A lidar stands on top of a vehicle's front guard hoop and looks out over it. This part holds it there.

- Datum: the axis of the hoop's top tube, which is level, 32 mm in diameter and straight for 160 mm either side of the middle.
- The lidar has a base 92 mm square with 10 mm corners, a mass of 0.52 kg, and two M6 threads 12 mm deep, 28 mm fore and aft of its axis.
- If the vehicle runs into a post, the tube must meet it first: keep the lidar's base at least 10 mm behind the tube's rear face.
- People lean on the guard: 500 N down on the lidar's place must not bend the part.
- Rain, mud and vibration.
- 40 a year.

A hand pressing down with 500 N counts for far more than the half kilogram of lidar. I set the lidar's axis 75 mm behind the tube's, which leaves 13 mm between its base and the tube. The press then bends the plate with 500 x 75 = 37.5 N·m.

At 92 mm wide, 6 mm of S235 sees 68 MPa. A 3 mm plate would see 272 MPa and stay bent, and the lidar would lean back and look too high ahead. A folded bracket could be thinner, but a flat plate needs one laser cut and keeps the lidar's seat flat.

The plate is 137 mm long. It matches the lidar's base in width and corners, and runs forward over the tube to its front edge, so that it can be welded from below along both sides of the line where it touches the tube. Two 6.6 mm holes, 56 mm apart, take M6 x 16 screws from below; they reach 10 mm into the lidar's 12 mm threads. The plate is tumbled, for hands, and powder coated.

The model, in build123d:

```python
"""Lidar plate. Reaches back from the hoop, which so shields the lidar; the lidar's axis is the origin."""

import math
from build123d import *

def sin(degrees):
    return math.sin(math.radians(degrees))


def tan(degrees):
    return math.tan(math.radians(degrees))


CLEAR = {3: 3.4, 4: 4.5, 5: 5.5, 6: 6.6, 8: 9, 10: 11, 12: 12.5, 14: 15}  # clearance holes
TUBE_D = 32
LIDAR_PLATE = 92
LIDAR_PLATE_T = 6
LIDAR_SCREW = 28
LIDAR_BACK = 75
SMALL_SCREW = 32
CUT = Mode.SUBTRACT


def outline(corners, plane=Plane.XY):
    """A closed sketch through corners (u, v), or (u, v, radius) where it is rounded."""
    points, turns, edges = [Vector(*c[:2]) for c in corners], [], []
    for k, (corner, here) in enumerate(zip(corners, points)):
        back, on = (points[k - 1] - here).normalized(), (points[(k + 1) % len(points)] - here).normalized()
        radius, half = corner[2] if len(corner) > 2 else 0, back.get_angle(on) / 2
        reach = radius / tan(half)
        turns.append([here + back * reach, here + (back + on).normalized() * (radius / sin(half) - radius), here + on * reach] if reach > 1e-6 else [here])
    for k, turn in enumerate(turns):
        if (turn[0] - turns[k - 1][-1]).length > 1e-6:
            edges.append(Edge.make_line(turns[k - 1][-1], turn[0]))
        if len(turn) == 3:
            edges.append(Edge.make_three_point_arc(*turn))
    face = Face(Wire(edges))
    return plane * (face if face.normal_at().Z > 0 else -face)


def panel(u, v, radius=0, plane=Plane.XY):
    """A rectangle from u[0] to u[1] and from v[0] to v[1]."""
    return outline([(u[0], v[0], radius), (u[1], v[0], radius), (u[1], v[1], radius), (u[0], v[1], radius)], plane)


def both_ways(half):
    return -half, half


def circles(centres, d, plane=Plane.XY):
    with BuildSketch(plane) as sketch:
        with Locations(*centres):
            Circle(d / 2)
    return sketch.sketch


def pair(at, half=SMALL_SCREW):
    return [(at[0] - half, at[1]), (at[0] + half, at[1])]


with BuildPart() as plate:
    extrude(panel((-LIDAR_PLATE / 2, LIDAR_BACK + TUBE_D / 2), both_ways(LIDAR_PLATE / 2), 10), LIDAR_PLATE_T)
    extrude(circles(pair((0, 0), LIDAR_SCREW), CLEAR[6]), LIDAR_PLATE_T, mode=CUT)

result = plate.part
```
